- Weather cover over a satellite antenna on top of a drone; the signals must pass through it.
- Datum: the centre of the flat top of a round collar, 83.5 mm across.
- Inside the collar's edge a spigot rises 2.5 mm. It is 80.1 mm across at its foot and leans inward by 8°. The cover is to be bonded here.
- Under the cover, an antenna 34 mm square rises 2.6 mm above the datum.
- A 3 mm light pipe stands 32.5 mm ahead of the centre. Its end, 12.1 mm above the datum, must be visible from outside.
- Headroom: 30 mm above the datum.
- Sun, rain, -10 to 35 °C, and airflow in flight.
- Quantity: 200 a year.

A thin, round, radio-transparent cap is a natural thermoforming. Polycarbonate sheet drawn over one raised tool suits 200 a year and takes knocks. It must be a UV-stabilised grade, because plain polycarbonate yellows and turns brittle in the sun.

The wall is 1.2 mm. The sides lean by 8°, which releases the part from the tool and matches the spigot. At the rim the dome is 83.1 mm across outside, so it stands 0.2 mm inside the collar's edge. Inside it leaves 0.3 mm round the spigot for adhesive.

It is 13 mm high, well clear of the antenna, and low to keep drag down. The crown rises gently by 3 mm, so water runs off. The edge is rounded by 10 mm, which keeps the sheet from thinning at a sharp corner.

After trimming, a 3.1 mm hole is drilled for the light pipe, which comes through the skin and is bonded there.

The part in CadQuery (millimetres):

```python
"""Dome."""

import math
import cadquery as cq

COLLAR_D = 83.5
DOME_H, DOME_EDGE_R, DOME_CROWN, DOME_DRAFT = 13, 10, 3, 8
DOME_WALL = 1.2
DOME_R = COLLAR_D / 2 - 0.2
LAMP_AT = 32.5
LAMP_D = 3


def dome_body(inset=0):
    """The dome as a full solid, smaller all round by inset."""
    rim = DOME_R - inset
    top = DOME_H - inset
    shoulder = top - DOME_CROWN
    edge_r = DOME_EDGE_R - inset
    draft = math.radians(DOME_DRAFT)

    # crown arc, centred on the axis
    crown_w = rim - shoulder * math.tan(draft)
    crown_r = (crown_w**2 + DOME_CROWN**2) / (2 * DOME_CROWN)
    crown_z = top - crown_r

    # centre of the edge rounding, tangent to the drafted side and the crown
    across = (rim - crown_z * math.tan(draft)) * math.cos(draft) - edge_r
    along = math.sqrt((crown_r - edge_r) ** 2 - across**2)
    edge_x = across * math.cos(draft) - along * math.sin(draft)
    edge_z = crown_z + across * math.sin(draft) + along * math.cos(draft)

    def on_crown(angle):
        return (crown_r * math.sin(angle), crown_z + crown_r * math.cos(angle))

    def on_edge(angle):
        return (edge_x + edge_r * math.sin(angle), edge_z + edge_r * math.cos(angle))

    # angles from the vertical where the rounding meets the crown and the side
    crown_end = math.atan2(edge_x, edge_z - crown_z)
    side_end = math.pi / 2 - draft

    return (
        cq.Workplane("XZ")
        .moveTo(0, 0)
        .lineTo(rim, 0)
        .lineTo(*on_edge(side_end))
        .threePointArc(on_edge((side_end + crown_end) / 2), on_crown(crown_end))
        .threePointArc(on_crown(crown_end / 2), (0, top))
        .close()
        .revolve(360, (0, 0, 0), (0, 1, 0))
    )


lamp_hole = (
    cq.Workplane("XY")
    .center(0, -LAMP_AT)
    .circle(LAMP_D / 2 + 0.05)
    .extrude(DOME_H)
)

result = dome_body().cut(dome_body(DOME_WALL)).cut(lamp_hole)
```
